Rear wall and guide base for the sideways axis of a benchtop filler; 60 a year. Datum: middle of its inner face, level with the drive screw; x right, y rearward, z up.

- Room: side walls 580 apart, deck at z 45.5, bottom cover at z −46, y up to 12.5. The side walls' flanges, 1.5 thick, take 16.5 mm of each lower corner.
- Two 12 mm rails, 485 long, M3 holes at 25 pitch, stand on y 1, centred on x 33, z ±29.5.
- A carriage neck, z ±5, passes through and sweeps x −180 to 262; its leads reach 271. Openings stay under 12 mm, for fingers.
- M4 screws: side walls at y 5, z −19.5 and 10.5; bottom cover at x ±150, y 5; drive housing at x −223, z ±16; end block at x 282, z ±29.5.

The carriage carries 5 kg. A stall turns it on the upper rail with 47 N m. Spills occur.

The part is a flat, stiff wall with two true rail seats. I mill it from 10 mm ground plate in 6061-T6, so the faces need no work and both seats are cut in one set-up. It is anodised against spills.

The neck's slot is 465 × 11.6 mm: 0.8 mm clear above and below, and still closed to a finger. It leaves a strip 39.6 mm high above it. If one side of that strip takes the whole 47 N m, the stress at a 3 mm screw hole in the 9 mm seat is 47 000 / (36.6 × 9² / 6) = 95 MPa, which the alloy bears.

The rail seats are 1 mm deep and 12.1 mm wide, so they line up the rails. Every second rail hole is used, ten a rail. These threads are blind, so no liquid gets through them. Housing and end block are held by countersunk screws from outside, which keeps the rear face flush. The lower corners are cut back 3.5 mm over the flanges.

The part in FreeCAD (millimetres):

```python
"""X beam."""

import FreeCAD as App
import Part
from FreeCAD import Vector

RIGHT = Vector(1, 0, 0)
LEFT = Vector(-1, 0, 0)
REAR = Vector(0, 1, 0)
FRONT = Vector(0, -1, 0)
DOWN = Vector(0, 0, -1)
PITCH = {2.5: 0.45, 3: 0.5, 4: 0.7, 5: 0.8, 6: 1, 14: 1}
CLEARANCE = {2.5: 2.9, 3: 3.4, 4: 4.5, 5: 5.5}
SUNK_HEAD = 2.24  # ISO 10642: head over thread
MGN12 = dict(rail=12, high=8, pitch=25, wide=27, top=13, under=3, across=20)
BASE_W = 583
BASE_H = 93
BASE_Z = 18
DECK = BASE_Z + BASE_H
SHEET = 1.5
RETURN = 18
BEAM_FOOT_X = (-150, 150)
X_AXIS_Z = 64
BEAM_T = 10
BEAM_L = BASE_W - 2 * SHEET
BEAM_LOW, BEAM_HIGH = BASE_Z - X_AXIS_Z, DECK - SHEET - 0.1 - X_AXIS_Z
SIDE_SCREWS_Z = (44.5, 74.5)
X_SLOT, X_SLOT_H = (-188, 277), 11.6
X_RAIL_Z, X_RAIL_X, X_RAIL_L, RAIL_SEAT = 29.5, 33, 485, 1
X_RAIL_SCREWS = [(X_RAIL_X + MGN12["pitch"] * (i - 9), z) for z in (-X_RAIL_Z, X_RAIL_Z) for i in range(0, 19, 2)]
X_MOTOR_X = -236
X_HOUSING_SCREWS = [(13, -16), (13, 16)]
X_END_X, X_END_T = 276, 12
X_END_SCREWS = [(X_END_T / 2, -X_RAIL_Z), (X_END_T / 2, X_RAIL_Z)]


def shifted(points, u, v):
    return [(a + u, b + v) for a, b in points]


def hole(shape, places, way, d, depth):
    """Holes from places on a face that looks along way."""
    return shape.cut([Part.makeCylinder(d / 2, depth, p, -way) for p in places])


def cone(shape, places, way, d, depth):
    return shape.cut([Part.makeCone(d / 2, d / 2 - depth, depth, p, -way) for p in places])


def tapped(shape, places, way, size, grip):
    """A blind thread for a screw that enters by grip, with its run-out and core hole."""
    thread = round(grip + 1.6 * PITCH[size], 1)
    shape = hole(shape, places, way, size, thread)
    return hole(shape, places, way, size - PITCH[size], round(thread + 1.6 * PITCH[size], 1))


def countersunk(shape, places, way, size, depth):
    shape = hole(shape, places, way, CLEARANCE[size], depth)
    return cone(shape, places, way, SUNK_HEAD * size, (SUNK_HEAD * size - CLEARANCE[size]) / 2)


def slot(x1, x2, high, depth):
    """A slot about the x axis, from y = 0 to depth."""
    r = high / 2
    a, b = Vector(x1 + r, 0, -r), Vector(x2 - r, 0, -r)
    c, d = Vector(x2 - r, 0, r), Vector(x1 + r, 0, r)
    wire = Part.Wire([
        Part.LineSegment(a, b).toShape(),
        Part.Arc(b, Vector(x2, 0, 0), c).toShape(),
        Part.LineSegment(c, d).toShape(),
        Part.Arc(d, Vector(x1, 0, 0), a).toShape(),
    ])
    return Part.Face(wire).extrude(Vector(0, depth, 0))


half, notch = BEAM_L / 2, BEAM_LOW + 3.5
right = [(half - 30, BEAM_LOW), (half - RETURN, notch), (half, notch), (half, BEAM_HIGH - 2), (half - 2, BEAM_HIGH)]
points = [Vector(x, 0, z) for x, z in right + [(-x, z) for x, z in reversed(right)]]
beam = Part.Face(Part.makePolygon(points + points[:1])).extrude(Vector(0, BEAM_T, 0))
beam = beam.cut(slot(X_SLOT[0], X_SLOT[1], X_SLOT_H, BEAM_T))

# rail seats
seat_l, seat_h = X_RAIL_L + 5, MGN12["rail"] + 0.1
for z in (-X_RAIL_Z, X_RAIL_Z):
    seat = Part.makeBox(seat_l, RAIL_SEAT, seat_h, Vector(X_RAIL_X - seat_l / 2, 0, z - seat_h / 2))
    seat = seat.makeFillet(2.2, [e for e in seat.Edges if e.BoundBox.YLength > RAIL_SEAT / 2])
    beam = beam.cut(seat)

beam = tapped(beam, [Vector(x, RAIL_SEAT, z) for x, z in X_RAIL_SCREWS], FRONT, 3, 4.5)
rear_screws = shifted(X_HOUSING_SCREWS, X_MOTOR_X, 0) + shifted(X_END_SCREWS, X_END_X, 0)
beam = countersunk(beam, [Vector(x, BEAM_T, z) for x, z in rear_screws], REAR, 4, BEAM_T)
for way in (LEFT, RIGHT):
    beam = tapped(beam, [Vector(way.x * half, BEAM_T / 2, z - X_AXIS_Z) for z in SIDE_SCREWS_Z], way, 4, 8.5)
beam = tapped(beam, [Vector(x, BEAM_T / 2, BEAM_LOW) for x in BEAM_FOOT_X], DOWN, 4, 6.5)

result = beam
Part.show(result)
```
